Wanted, 100 times a year: the first gear of a robot's elbow drive, which sits on a servo motor's 24 mm shaft, ground 0.011 mm over size, with an 8 mm key. It drives a hardened spur gear of module 2 with 90 teeth and a 20° pressure angle, whose axis is 120 mm away and whose 17 mm wide teeth begin 16 mm from the motor's face; the shaft ends at 34 mm, and the pocket round it is 71 mm in diameter and 36.5 mm deep. Motor torque peaks at 31 N m in both directions, speed reaches 3,200 rpm, the gears run in grease, and play in this mesh shows at the arm's tip.

Centre distance and mate settle the tooth count: 2 × 120 / 2 − 90 = 30, a 3:1 step. The tip circle is 64 mm, which leaves 3.5 mm to the pocket.

At the peak the tooth force is 31 / 0.030 = 1,030 N. Over 17 mm that gives about 85 MPa at the root, so contact and wear matter more than breakage. The gear is 16MnCr5, hobbed, case-hardened and ground, to match its hardened mate and to hold the tooth thinning at 0.04 mm.

The face is 18 mm wide, 1 mm more than the mate's. Set 15.5 mm from the motor's face, it covers the mate by 0.5 mm at each end and still ends inside the shaft's length.

The bore is 0.01 mm under 24 mm, for a shrink fit with 0.021 mm of interference, and the key backs it up when the torque reverses. There are 12 mm of metal between keyway and tooth root, so no hub is needed.

CAD program (build123d, mm):

```python
"""Pinion of the elbow drive (J3); z = 0 is its end toward the motor, 15.5 mm from the motor's face."""

import math
from collections import namedtuple
from build123d import *

UNDER = 0.01  # a small gear's bore under its size; the keyed gears are shrunk on warm
LEAD_IN = 0.6
Motor = namedtuple("Motor", "side corner body cap cap_d spigot pcd m flange shaft reach key")
ELBOW_MOTOR = Motor(130, 166, 170, 36, 80, 110, 145, 8, 13, 24, 34, 8)
Gear = namedtuple("Gear", "module teeth width bore key")
J3_PINION = Gear(2, 30, 18, ELBOW_MOTOR.shaft - UNDER, ELBOW_MOTOR.key)


def polar(r, angle, centre=(0, 0)):
    return centre[0] + r * math.cos(math.radians(angle)), centre[1] + r * math.sin(math.radians(angle))


def rect(u0, u1, v0, v1):
    return [(u0, v0), (u1, v0), (u1, v1), (u0, v1)]


def level(z):
    """Sketch plane with (x, y)."""
    return Plane.XY.offset(z)


def closed(arcs):
    """A face from corners, each one point or the three of an arc, joined by lines."""
    edges = []
    for arc, after in zip(arcs, arcs[1:] + arcs[:1]):
        if len(arc) == 3:
            edges.append(Edge.make_three_point_arc(*arc))
        if (Vector(arc[-1]) - Vector(after[0])).length > 1e-6:
            edges.append(Edge.make_line(arc[-1], after[0]))
    return Face(Wire(edges))


def outline(points, r=0):
    """A polygon with corners of radius r; a third number gives a corner its own."""
    arcs = []
    for before, here, after in zip(points[-1:] + points, points, points[1:] + points[:1]):
        p, radius = Vector(here[:2]), here[2] if len(here) > 2 else r
        if radius:
            a, b = (Vector(before[:2]) - p).normalized(), (Vector(after[:2]) - p).normalized()
            half = math.acos(a.dot(b)) / 2
            run = radius / math.tan(half)
            arcs.append((p + a * run, p + (a + b).normalized() * (radius / math.sin(half) - radius), p + b * run))
        else:
            arcs.append((p,))
    return closed(arcs)


CUT = Mode.SUBTRACT


def pad(plane, sketch, amount, mode=Mode.ADD):
    extrude(plane * sketch, amount=abs(amount), dir=plane.z_dir * math.copysign(1, amount), mode=mode)


def block(x0, x1, y0, y1, z0, z1, r=0, mode=Mode.ADD):
    pad(level(z0), outline(rect(x0, x1, y0, y1), r), z1 - z0, mode)


def spin(plane, profile, mode=Mode.ADD):
    """Revolves (radius, height) points about the plane's normal."""
    revolve(plane * (Plane.XZ * outline(profile)), Axis(plane.origin, plane.z_dir), mode=mode)


BACKLASH = 0.04
KEY_PLAY = 0.3  # over a key's back


def flank(module, teeth, backlash, higher=0, steps=2):
    """(radius, half the tooth's angle) at the root, and in even steps from the foot to the tip of a 20 degree involute."""
    pitch, pressure = module * teeth / 2, math.radians(20)
    base, root, tip = pitch * math.cos(pressure), pitch - 1.25 * module, pitch + module + higher

    def half(r):
        a = math.acos(min(base / r, 1))
        return math.degrees((math.pi * module / 2 - backlash) / (2 * pitch) + math.tan(pressure) - pressure - math.tan(a) + a)

    foot = max(base, root)
    return [(r, half(r)) for r in (root, *(foot + (tip - foot) * k / steps for k in range(steps + 1)))]


def teeth_outline(gear, backlash=BACKLASH, higher=0):
    root, *curve = flank(gear.module, gear.teeth, backlash, higher)
    arcs = []
    for k in range(gear.teeth):
        a = 360 * k / gear.teeth
        arcs += [(polar(root[0], a - root[1]),), [polar(r, a - h) for r, h in curve], [polar(r, a + h) for r, h in curve[::-1]], (polar(root[0], a + root[1]),)]
    return closed(arcs)


def key_top(d, key):
    return d / 2 + min(key / 2 - 0.5, 3)


def spur_gear(gear, backlash=BACKLASH):
    r, w = gear.bore / 2, gear.width
    pad(Plane.XY, teeth_outline(gear, backlash), w)
    spin(Plane.XY, [(0, 0), (r + LEAD_IN, 0), (r, LEAD_IN), (r, w - LEAD_IN), (r + LEAD_IN, w), (0, w)], CUT)
    if gear.key:
        block(0, key_top(gear.bore, gear.key) + KEY_PLAY, -gear.key / 2, gear.key / 2, 0, w, mode=CUT)


with BuildPart() as p:
    spur_gear(J3_PINION)

result = p.part
```
